If a guide bar fails, a sliding carriage must not topple forward. Two hooks on it then catch behind a fixed beam. This piece is the level member of one hook, joining the carriage's upright to the hook's hanging leg.

With y forward and z up, the upright's rear face is at y = 265 mm; it is 80 mm wide. The leg is a 60 × 60 mm tube with its front face at y = 95, from z = 700 to 825. The fixed beam lies between them with its top at z = 760, and the carriage slides along it, so nothing may touch it in normal use.

The guide bars lie at z = 140 and 640. If the upper one fails, the leg may be pulled backward with 16 kN, at worst at its lower end. All parts are weldable steel. We need 40 a year.

The arm is stretched with 16 kN and bent, because the leg is caught below it. With the arm's axis at z = 793, the worst arm is 93 mm, which gives 1.5 kN m.

A 60 × 60 × 4 mm S355 tube has 14.5 cm³ and 855 mm² of section. Bending gives 103 MPa and the pull 19, so about 120 MPa in all.

That covers the upper bar only. If the lower one fails, the carriage turns about the upper one. A leg that catches at z = 750 is then 110 mm from the pivot instead of 610, so each hook alone would have to hold 16 × 610 / 110 = 89 kN. That would put about 370 MPa on this tube, past its yield point.

The carriage's lower end therefore needs a stop of its own, which is asked of the base's designer: a solid S355 crossbar, 60 mm high and 50 deep, welded between the base's two posts at z = 140, with its front face 8 mm behind the carriage. It must hold 2 × 16 × 610 / 500 = 39 kN. The lower bushes' grease nipple points rearward at that height, so the crossbar needs a 30 mm hole through its middle for the grease gun. The carriage's two cheeks bend it with 2.4 kN m, which is about 190 MPa beside the hole. When the lower end has swung back 8 mm, the leg has moved 8 × 120 / 500 = 1.9 mm toward the fixed beam. The upper bar, 60 mm thick, gives about 1.4 mm under its own 39 kN, bending and play together, which moves the leg by another 1.4 × 620 / 500 = 1.7 mm. That leaves over 1 mm of the gap of 5. So with the crossbar the hooks stay unloaded, and this tube needn't grow. The base still lacks the crossbar and its hole, and the machine mustn't lift until they are in, since a failure of the lower bar would overload the hooks.

The tube is as wide as the leg, so the two are welded face to face without a step. It lies from z = 763 to 823. That is 3 mm above the fixed beam and within the leg's height.

The piece is sawn square at both ends to 170 mm, the distance between upright and leg. It has no holes. The upright and the leg close its ends, and it is painted with the carriage.

CAD program (build123d, mm):

```python
"""Catch arm, drawn standing on end: z = 0 is its end at the carriage's upright, and z points rearward once it is fitted."""

from collections import namedtuple
from build123d import *

Section = namedtuple("Section", "w h wall r")
SMALL_TUBE = Section(60, 60, 4, 8)
TANK = Section(80, 120, 8, 16)
TANK_Y = 325
TANK_REAR = TANK_Y - TANK.h / 2
CATCH_Y = 65


def hollow(section):
    with BuildSketch() as outline:
        RectangleRounded(section.w, section.h, section.r)
        RectangleRounded(section.w - 2 * section.wall, section.h - 2 * section.wall, section.r - section.wall, mode=Mode.SUBTRACT)
    return outline.sketch


section = SMALL_TUBE
length = TANK_REAR - CATCH_Y - SMALL_TUBE.h / 2

with BuildPart() as tube:
    extrude(hollow(section), length)

result = tube.part
```
